The rotor chamber of our benchtop centrifuge needs a bowl that keeps spills from the motor and electrics below. It should hold one broken 100 mL vessel easily, and close to all four. Staff wipe it with 70% ethanol.

Datum: rotor axis and top edge of the guard ring, on which the bowl's rim rests.

- Guard ring: inner radius 150 mm, with four M4 lugs at radius 161, at 45° to the machine's axes.
- Buckets: their edges pass at radius 142 as they swing up. At rest they hang to 96.5 mm below the datum.
- Motor neck: Ø44, coming up through the middle and swaying on soft mounts. Cooling air, 9 L/s, rises round it.
- A rubber hood on the neck has its rim 100 mm below the datum, at radius 39 to 41.
- Gasket: a skirt of Ø293.8 plugs into the mouth and should be squeezed 0.9 mm all round. A bead presses on the rim at radius 150.5 to 152.4.
- Motor and heat sink end 116 mm below the datum.
- Earth wire: plugs onto a 6.3 mm tab, spot-welded under the bowl's floor 111 mm from the axis.

Quantity: 3,000 a year.

Liquid must stay in while air comes up through the floor. I therefore leave a Ø58 hole round the motor's neck and raise its edge into a sill 7 mm high. The sill's top reaches 1 mm above the hood's rim and stays inside it, so drips from the hood land outside the sill. With the machine level, the pool holds just under 400 mL; 100 mL stands only about 2 mm deep.

The hole leaves 7 mm round the neck, but the hood's rim meets the sill first, after 5 mm of sway. Air passes the hole at 0.009 / 0.00112 = 8 m/s, and the narrower gap between sill and hood at 0.009 / 0.00084 = 11 m/s.

The bowl is deep drawn from 1 mm 304 stainless, then pierced. Drawing gives a chamber without seams, and the 16 mm radius between wall and floor can be wiped clean. A PTFE coat helps with that. The earth tab is welded on first and masked from the coat, since staff touch this metal and mains parts lie below it.

The wall's inner radius is 146 mm: 4 mm from the swinging buckets, 3 mm from the guard ring outside, and 0.9 mm tight on the gasket's skirt. The floor lies 9.5 mm under the hanging buckets. The flange runs out to radius 153 to take the gasket's bead, and four ears on it reach the ring's lugs.

The part in build123d (millimetres):

```python
"""Bowl. z = 0 lies 200 below the datum, the guard ring's top edge."""

import math
from build123d import *

M4_CLEAR = 4.5
BOWL_R, BOWL_T, BOWL_FLOOR, BOWL_CORNER, BOWL_LIP_R = 146, 1, 94, 16, 3
BOWL_HOLE_R, SILL_R, SILL_H = 29, 33, 7
RING_R = 150
RING_TOP = 200
FLANGE_R = 153
BOWL_SCREW_R = 161
BOWL_EAR_W = 16
BOWL_EARS = [Rot(Z=45 + 90 * k) * Pos(BOWL_SCREW_R, 0) for k in range(4)]


def outline(points, radii=None):
    """A closed polygon; radii: {corner's number: radius}."""
    with BuildSketch(mode=Mode.PRIVATE) as shape:
        with BuildLine():
            Polyline(points, close=True)
        make_face()
        for k, r in (radii or {}).items():
            fillet(shape.vertices().sort_by_distance((*points[k], 0))[0], r)
    face = shape.face()
    return face if face.normal_at().Z > 0 else -face


def bowl_ear():
    with BuildSketch(mode=Mode.PRIVATE) as ear:
        Circle(BOWL_EAR_W / 2)
        Rectangle(BOWL_SCREW_R - RING_R - 0.5, BOWL_EAR_W, align=(Align.MAX, Align.CENTER))
    return ear.sketch


def bowl_section(hole=BOWL_HOLE_R, rim=FLANGE_R):
    t, sill, inner, outer = BOWL_T, BOWL_FLOOR + SILL_H, BOWL_LIP_R, BOWL_LIP_R + BOWL_T
    mitre = t * math.tan(math.radians(22.5))
    return outline([(hole, sill), (SILL_R, sill), (SILL_R + SILL_H, BOWL_FLOOR), (BOWL_R, BOWL_FLOOR), (BOWL_R, RING_TOP + t), (rim, RING_TOP + t), (rim, RING_TOP), (BOWL_R + t, RING_TOP),
                    (BOWL_R + t, BOWL_FLOOR - t), (SILL_R + SILL_H - mitre, BOWL_FLOOR - t), (SILL_R - mitre, sill - t), (hole, sill - t)],
                   {1: outer, 2: inner, 3: BOWL_CORNER, 4: outer, 7: inner, 8: BOWL_CORNER + t, 9: outer, 10: inner})


with BuildPart() as bowl:
    with BuildSketch(Plane.XZ):
        add(bowl_section())
    revolve(axis=Axis.Z)
    with BuildSketch(Plane.XY.offset(RING_TOP)):
        with Locations(*BOWL_EARS):
            add(bowl_ear())
            Circle(M4_CLEAR / 2, mode=Mode.SUBTRACT)
    extrude(amount=BOWL_T)

result = bowl.part
```
